The motor of a racing quadcopter has to sit on the end of a tube, and come off again for repair. We need 8,000 of these mounts a year.

The tube is 12 mm outside and 10 mm inside. Measured from the rotor axis, outward, it ends at 14 mm. A 6 mm wide slot in its top runs from that end to a round end at 4.6 mm. The slot should set reach and uprightness.

The motor's base is 28.6 mm across, with M3 threads 3 mm deep on 16 mm and 19 mm circles, crossed at 45 degrees to the tube. Its shaft end needs an 8 mm clear hole. Three 1.6 mm wires leave its underside 7.6 mm outboard and must get into the tube without chafing.

Thrust is 8 N up, torque 0.075 N m. The ground is 15.35 mm below the tube's axis when the craft stands. Customers screw propeller guards on from below with 2 mm screws at (±11, ±12.4).

Thrust, torque and hard landings all pass through this part, so it is PA6 with 30% glass, injection moulded.

A round platform, 28 mm across and 2 mm thick, takes the motor; M3 x 5 screws then reach exactly 3 mm into it. It stands on two rings round the tube, one each side of the rotor axis, so the thrust doesn't tip it.

A spout under the platform drops through the tube's slot. Its 3.9 mm bore leads the wires into the tube, and its outside, 5.9 mm wide, is the key that stops at the slot's round end.

The inner ring is slit and clamped by one M2 screw through ears below. The ears run down to the ground and serve as a foot. Four lugs beside the rings have 1.6 mm holes, 6 mm deep, for the guards.

The price is access: the motor's screws face the tube, so the mount must slide off before they can be reached.

The model, in build123d:

```python
"""Motor mount. Two rings under a round platform. The inner one is slit, and its clamp ears are a foot; the outer one carries the key."""

from math import acos, cos, radians, sin, tan
from build123d import *

PLATE = 1.5
BOARD = 1.6
FILM = 0.25
GAP = 20  # clear height inside the craft's body; the tube's axis lies midway
Z_LOWER = 2  # from the ground to the underside of the craft's body
Z_FILM = Z_LOWER + PLATE
Z_BOARD = Z_FILM + FILM
Z_FLOOR = Z_BOARD + BOARD
Z_ARM = Z_FLOOR + GAP / 2
M2_HOLE = 2.2
M3_HOLE = 3.2
PILOT = 1.6  # for 2 mm thread-forming screws
DRAFT = 0.6
TUBE_D = 12
SOCKET_D = TUBE_D + 0.1
KEY_PLAY = 0.1
LEAD_IN = 0.5
MOUNT_TOP, PLATFORM, PLATFORM_D = 9.2, 2, 28
RING_OUT, RING_IN, RING_D = 14.3, 8, 15.8
RIB_IN = 9.8
RIM_D, RIM = 14.6, 1  # stands out round the tube
LUG, LUG_D, LUG_TOP, LUG_BOTTOM = (11, 12.4), 4.8, 4, -4
LUG_STEP_D, LUG_STEP = 3.6, 1.5
LUG_HOLE_DEPTH = 6  # for a propeller guard's screws
EAR_W, SLIT = 6.8, 1.2
CLAMP_X, CLAMP_Z = -11.1, -11
SHAFT_ROOM = 8  # for the motor's shaft end
SPOUT_X, SPOUT_BORE, SPOUT_END = 7.6, 3.9, 3.6  # leads the phases into the tube, and is the mount's key and stop
MOUNT_KEYWAY, KEY_END = 6, 12  # its slot in the tube's tip, and its outer end
MOTOR_HOLES = [(r * cos(radians(a)), r * sin(radians(a))) for r, a in ((8, 45), (9.5, 135), (8, 225), (9.5, 315))]
SIDES = (1, -1)  # left, right
ABOVE = (Align.CENTER, Align.CENTER, Align.MIN)
BELOW = (Align.CENTER, Align.CENTER, Align.MAX)


def rounded(corners):
    """A face through (x, y, radius) corners."""
    points, runs = [Vector(x, y) for x, y, _ in corners], []
    for k, (here, (_, _, radius)) in enumerate(zip(points, corners)):
        back, on = (points[k - 1] - here).normalized(), (points[(k + 1) % len(points)] - here).normalized()
        half = acos(back.dot(on)) / 2
        crest = here + (back + on).normalized() * radius * (1 / sin(half) - 1)
        runs.append((here + back * radius / tan(half), crest, here + on * radius / tan(half)))
    edges = [Edge.make_line(runs[k - 1][2], run[0]) for k, run in enumerate(runs) if (runs[k - 1][2] - run[0]).length > 1e-6]
    edges += [Edge.make_three_point_arc(*run) for run, corner in zip(runs, corners) if corner[2]]
    face = Face(Wire(edges))
    return Sketch([face if face.normal_at().Z > 0 else -face])


def mount_ribs(height, taper):
    """Both ribs with their lugs, drawn from the lugs' top."""
    rib = [(RING_IN, EAR_W / 2 + 0.2), (RIB_IN, 5.4), (RIB_IN, LUG[1]), (LUG[0] + 2.2, LUG[1] + 0.4), (RING_OUT, 7.5)]
    with BuildPart() as ribs:
        with BuildSketch(Plane.XY.offset(LUG_TOP)):
            Polygon(*[(x, -y) for x, y in rib], *reversed(rib), align=None)
        extrude(amount=height, taper=taper)
        for side in SIDES:
            with BuildSketch(Plane.XY.offset(LUG_TOP)):
                with Locations((LUG[0], side * LUG[1])):
                    Circle(LUG_D / 2)
            extrude(amount=height, taper=taper)
        mirror(about=Plane.YZ)
    return ribs.part


def mount_neck():
    """The room under the platform, down to the lugs' top."""
    with BuildPart() as neck:
        with BuildSketch(Plane.XY.offset(LUG_TOP)):
            Circle(PLATFORM_D / 2 + 0.15)
        with BuildSketch(Plane.XY.offset(MOUNT_TOP - PLATFORM)):
            Circle(PLATFORM_D / 2)
        loft()
    return neck.part


def spout_bore():
    with BuildPart() as bore:
        with Locations((SPOUT_X, 0, SPOUT_END)):
            Cone(SPOUT_BORE / 2, SPOUT_BORE / 2 + 0.1, MOUNT_TOP - SPOUT_END, align=ABOVE)
    return bore.part


lean, key = tan(radians(DRAFT)) * (Z_ARM + CLAMP_Z), MOUNT_KEYWAY - KEY_PLAY
with BuildPart() as front_view:
    with BuildSketch(Plane.YZ):
        Circle(RING_D / 2)
        with Locations((0, (LUG_TOP + LUG_BOTTOM) / 2)):
            Rectangle(2 * (LUG[1] + LUG_D), LUG_TOP - LUG_BOTTOM)
    extrude(amount=PLATFORM_D, both=True)
    with BuildSketch(Plane.YZ):
        add(rounded([(-EAR_W / 2 + lean, -Z_ARM, 1), (EAR_W / 2 - lean, -Z_ARM, 1), (EAR_W / 2 + lean, 2 * CLAMP_Z + Z_ARM, 0), (-EAR_W / 2 - lean, 2 * CLAMP_Z + Z_ARM, 0)]))
    extrude(amount=-PLATFORM_D)
rings = mount_ribs(-Z_ARM - LUG_TOP, DRAFT) & front_view.part
crowns = mount_ribs(RING_D / 2, DRAFT) & front_view.part
shoulders = Pos(0, 0, LUG_TOP) * Box(2 * (RIB_IN + 1.3), 2 * (LUG[1] - LUG_D / 2 + 0.3), MOUNT_TOP, align=ABOVE)  # keep the necks' edges blunt
necks = mount_ribs(MOUNT_TOP - PLATFORM - LUG_TOP, 0) & (mount_neck() + shoulders)
with BuildPart() as mount:
    with BuildSketch(Plane.XY.offset(MOUNT_TOP)):
        Circle(PLATFORM_D / 2)
        Circle(SHAFT_ROOM / 2, mode=Mode.SUBTRACT)
        with Locations(*MOTOR_HOLES):
            Circle(M3_HOLE / 2, mode=Mode.SUBTRACT)
    extrude(amount=-PLATFORM)
    add([necks, crowns, rings])
    with BuildSketch(Plane.YZ.offset(CLAMP_X)):
        Circle(RIM_D / 2)
    extrude(amount=-RING_OUT - RIM - CLAMP_X)
    with Locations((0, 0, LUG_BOTTOM)), GridLocations(2 * LUG[0], 2 * LUG[1], 2, 2):
        Cylinder(LUG_STEP_D / 2, LUG_STEP, align=BELOW)
    Cylinder(SOCKET_D / 2, 2 * PLATFORM_D, rotation=(0, 90, 0), mode=Mode.SUBTRACT)
    with BuildSketch(Plane.YZ):
        Trapezoid(SLIT + 0.3, Z_ARM + 1, 90 - DRAFT, align=(Align.CENTER, Align.MAX))
    extrude(amount=-PLATFORM_D, mode=Mode.SUBTRACT)
    with Locations(Location((LEAD_IN - RING_OUT - RIM, 0, 0), (0, -90, 0))):
        Cone(SOCKET_D / 2, SOCKET_D / 2 + LEAD_IN, LEAD_IN, align=ABOVE, mode=Mode.SUBTRACT)
    with BuildSketch(Plane.XY.offset(SPOUT_END)):
        add(rounded([(KEY_END, -key / 2, 0), (KEY_END, key / 2, 0), *[(SPOUT_X - MOUNT_KEYWAY / 2, side * key / 2, key / 2) for side in SIDES]]))
    extrude(amount=MOUNT_TOP - PLATFORM - SPOUT_END)
    add(spout_bore(), mode=Mode.SUBTRACT)
    with Locations((CLAMP_X, 0, CLAMP_Z)):
        Cylinder(M2_HOLE / 2, 2 * EAR_W, rotation=(90, 0, 0), mode=Mode.SUBTRACT)
    with Locations((0, 0, LUG_BOTTOM - LUG_STEP)), GridLocations(2 * LUG[0], 2 * LUG[1], 2, 2):
        Cylinder(PILOT / 2, LUG_HOLE_DEPTH, align=ABOVE, mode=Mode.SUBTRACT)

result = mount.part
```
